Design the upright that joins the two plates of a small quadcopter at its tail. There are two in each craft, so 1,000 a year.

Measure from the bracket's screw axis at the lower plate's top face, x toward the tail, z up. The lower plate is 3 mm thick; the upper is 2 mm, with its underside at z 23. Both end at x 4, in a flat edge 4.5 mm wide or more. One M2.5 x 6 screw enters from below and another from above, on the same axis, through 2.6 mm holes. The bracket must not turn on them.

Boards and wiring need the space ahead of the axis between z 6 and 18. The battery lead and aerial leave here and want a cable tie. The battery puts 6 N down on the upper seat in a hard landing. The craft lands at z -4.8, outdoors, and grams matter.

Tapped seats and a slim strut point to aluminium 6061-T6, milled from flat bar and anodised. The bracket is 4.2 mm wide.

The strut is 2.1 mm thick and leans back at 48.5 degrees from the foot, which leaves the board space clear. A head then returns to the seat above the screw axis. The lean costs some bending: at the M2 hole in the strut, 6 N on an 8 mm lever gives about 30 MPa, which is low for this alloy.

The strut starts right over the lower screw, so that thread is blind: 3.7 mm deep for the 3 mm of screw that enters. The upper seat is 4.5 mm thick for 4 mm of screw.

Shoulders at x 4.05 stand behind both plate ends and stop the bracket turning. A 7.6 x 2.5 mm slot in the head takes the tie. The heel also has an M3 cross hole.

The model, in build123d:

```python
"""Tail bracket."""

import math
from build123d import *

DECK = 23  # clear height between the plates
EAR = 4  # from a screw to the end of the plate
SHOULDER = EAR + 0.05  # from a screw to the metal shoulder, which backs the plate's end in a crash and stops the piece turning
CREST, CHIN = DECK + 2.5, -4  # top and bottom of the bracket
SEAT_T = 4.5  # metal under the top plate
EDGE_CHAMFER = 0.3
TOE_LAND = 0.6  # blunts the metal's pointed ends
SCREW_D, SCREW_PITCH = 2.5, 0.45
HOOP_W = 4.2
BRACKET_W = HOOP_W
STRUT_ANGLE, STRUT_T, STRUT_ROOT = 48.5, 2.1, (-0.1, 5.2)
BRACKET_TOE = -5
HEEL_HOLE_AT, HEEL_HOLE_D = (4.3, 2.3), 3  # M3, across
STRUT_HOLE_AT, STRUT_HOLE_D = 11, 2  # M2, square to the strut
TIE_SLOT_AT, TIE_SLOT, TIE_SLOT_ANGLE = (8.7, 19.8), (7.6, 2.5, 0.8), -38
TOE_THREAD, TOE_DRILL = 3.7, 4.4  # blind M2.5 in the foot


def on_strut(along, behind=0):
    """A point so far up the strut's front face, and so far behind it."""
    c, s = math.cos(math.radians(STRUT_ANGLE)), math.sin(math.radians(STRUT_ANGLE))
    return STRUT_ROOT[0] + along * c + behind * s, STRUT_ROOT[1] + along * s - behind * c


BRACKET_FRONT = [(-1.4, STRUT_ROOT[1], 0.6), (*STRUT_ROOT, 1.1), (*on_strut(14), 1.1), (6.1, DECK - SEAT_T, 1.2), (-2.1, DECK - SEAT_T, 0.6)]
BRACKET_SEAT = [(BRACKET_TOE, DECK - TOE_LAND, 0), (BRACKET_TOE, DECK, 0), (SHOULDER, DECK, 0)]
BRACKET_BACK = [(SHOULDER, CREST, 0), (5.1, CREST, 0.8), (*on_strut(19.4, STRUT_T), 0.8), (*on_strut(1.3, STRUT_T), 0.8), (6.2, 4.7, 1.8), (7.1, -0.3, 7), (5.5, CHIN, 1), (SHOULDER, CHIN, 0)]
BRACKET_FOOT = [(SHOULDER, 0, 0), (BRACKET_TOE, 0, 0), (BRACKET_TOE, TOE_LAND, 0)]


def outline(corners):
    """A face through corners, each rounded by its radius."""
    with BuildSketch() as sketch:
        with BuildLine():
            FilletPolyline([c[:2] for c in corners], radius=[c[2] for c in corners], close=True)
        make_face()
    face = sketch.face()
    return face if face.normal_at().Z > 0 else -face


def bracket_outline():
    return outline(BRACKET_FRONT + BRACKET_SEAT + BRACKET_BACK + BRACKET_FOOT)


def tie_slot():
    with BuildSketch() as slot:
        with Locations(TIE_SLOT_AT):
            RectangleRounded(*TIE_SLOT, rotation=TIE_SLOT_ANGLE)
    return slot.face()


def anticlockwise(face):
    """The edges of a flat face's outline, in order."""
    edges = list(face.outer_wire().order_edges())
    area = sum((e @ (k / 4)).cross(e @ ((k + 1) / 4)).Z for e in edges for k in range(4))
    return edges if area > 0 else [e.reversed() for e in reversed(edges)]


def stretch(face, first, last):
    """The edges of an outline from one sharp corner to another, anticlockwise."""
    edges = anticlockwise(face)
    start = min(range(len(edges)), key=lambda k: (edges[k] @ 0 - Vector(first[:2])).length)
    edges = edges[start:] + edges[:start]
    return edges[: 1 + min(range(len(edges)), key=lambda k: (edges[k] @ 1 - Vector(last[:2])).length)]


def cheek_edges(part, run, width):
    """The edges of both cheeks of a metal piece that lie over a run of its outline."""
    outer = [e for e in part.edges() if abs(abs((e @ 0.5).Y) - width / 2) < 1e-4]
    return [e for e in outer if min(r.distance_to(((e @ 0.5).X, (e @ 0.5).Z, 0)) for r in run) < 1e-4]


def bracket_chamfers():
    side = bracket_outline()
    return [stretch(side, BRACKET_SEAT[0], BRACKET_FOOT[-1]), stretch(side, BRACKET_BACK[-1], BRACKET_BACK[0])]


with BuildPart() as bracket:
    extrude(Plane.XZ * bracket_outline(), BRACKET_W / 2, both=True)
    for run in bracket_chamfers():
        chamfer(cheek_edges(bracket, run, BRACKET_W), EDGE_CHAMFER)
    extrude(Plane.XZ * tie_slot(), BRACKET_W, both=True, mode=Mode.SUBTRACT)
    chamfer([e for f in bracket.faces().filter_by(Axis.Y) for w in f.inner_wires() for e in w.edges()], EDGE_CHAMFER)
    with Locations(Plane.XZ * Pos(HEEL_HOLE_AT)):
        Hole(HEEL_HOLE_D / 2)
    with Locations(Plane.XZ * Pos(on_strut(STRUT_HOLE_AT, STRUT_T / 2)) * Rot(0, 0, STRUT_ANGLE) * Rot(90, 0, 0)):
        Cylinder(STRUT_HOLE_D / 2, STRUT_T + 1, mode=Mode.SUBTRACT)
    with Locations((0, 0, DECK - SEAT_T / 2)):
        Cylinder(SCREW_D / 2, SEAT_T + 1, mode=Mode.SUBTRACT)
    with BuildSketch(Plane.XZ):
        core = (SCREW_D - SCREW_PITCH) / 2
        Polygon((0, 0), (SCREW_D / 2, 0), (SCREW_D / 2, TOE_THREAD), (core, TOE_THREAD), (core, TOE_DRILL), (0, TOE_DRILL), align=None)
    revolve(axis=Axis.Z, mode=Mode.SUBTRACT)

result = bracket.part
```
